A camera looks down through a 52×43 mm opening in the floor of a foam-shelled aircraft, closed by a removable window that carries no load, 84 mm long, 46 wide and 3 thick. Measured from the opening's centre, M3 screws pass through the window 34 mm ahead and 34 mm behind, and reach 5 mm above its inner face; a block over each must hold a pronged nut (6 mm long with its flange, barrel 4.2 mm across, flange 10 mm, sheet and four prongs 0.9 mm thick) and be held itself by two foam halves that meet on the centreline. The screws are tightened by hand whenever the camera is serviced, the aircraft lands on wet grass, and 4,000 blocks are needed a year.

Foam can't hold a thread, so the block holds the nut and is glued into the foam over a larger area. The window bears directly on the block, so a tightened screw's pull stays between the two, and the glue takes only the driver's push and twist and the window's weight. Birch plywood 6 mm thick takes the nut's barrel and prongs, and a laser cuts it without a tool. But wet grass brings water round the window to the block's underside, where bare plywood swells and comes apart. So the plywood is of a grade bonded for exterior use, though a laser cuts that more slowly, and the block's faces, edges, hole and slits get a thin coat of epoxy. The nut is pushed in while the coat is still wet, because once hard it would fill the 0.05 mm of play on each side of barrel and prongs. A waxed screw in the nut keeps the epoxy out of its thread.

The opening ends 26 mm from its centre and the window 42 mm, so a block 16 mm wide just fills the ledge between them and stays out of the camera's way. It is 54 mm long, 4 mm more than the window at each end, and bridges the seam with 27 mm in each foam half.

The nut goes in from above, so the screw pulls its flange onto the wood. With 5 mm of screw above the window, about 4 mm of thread engages, enough for a window that carries no load. Slits are cut for the four prongs, because driving them into a strip this narrow could split the plies. The slits are 0.1 mm wider than the prongs and don't grip them, so the nut is glued in; otherwise a screw started from below would push it out.

The part in build123d (millimetres):

```python
"""Window block. The origin lies on the screw's axis, at the window's inner face; x points ahead, y across the seam, and z up, to the face that the nut enters."""

from build123d import *

GLUE = 0.1  # bond line
WINDOW_BLOCK = (16, 54)
THICK_PLY = 6  # birch, bonded for exterior use; once cut, it is sealed all over with epoxy
MOTOR_NUT = (3, 6, 10, 0.9, 4.2)


def tee_nut_seat(nut):
    """The barrel's hole and a slit for each prong, so that the nut doesn't split the plies."""
    _, _, flange, t, barrel = nut
    with BuildSketch() as seat:
        Circle(barrel / 2 + GLUE / 2)
        with PolarLocations(0, 4):
            with Locations((flange / 4, t / 2)):
                Rectangle(flange / 2 - 0.4, t + GLUE)
    return seat.sketch


with BuildPart() as block:
    with BuildSketch():
        Rectangle(*WINDOW_BLOCK)
        add(mirror(tee_nut_seat(MOTOR_NUT), Plane.XZ, mode=Mode.PRIVATE), mode=Mode.SUBTRACT)
    extrude(amount=THICK_PLY)

result = block.part
```
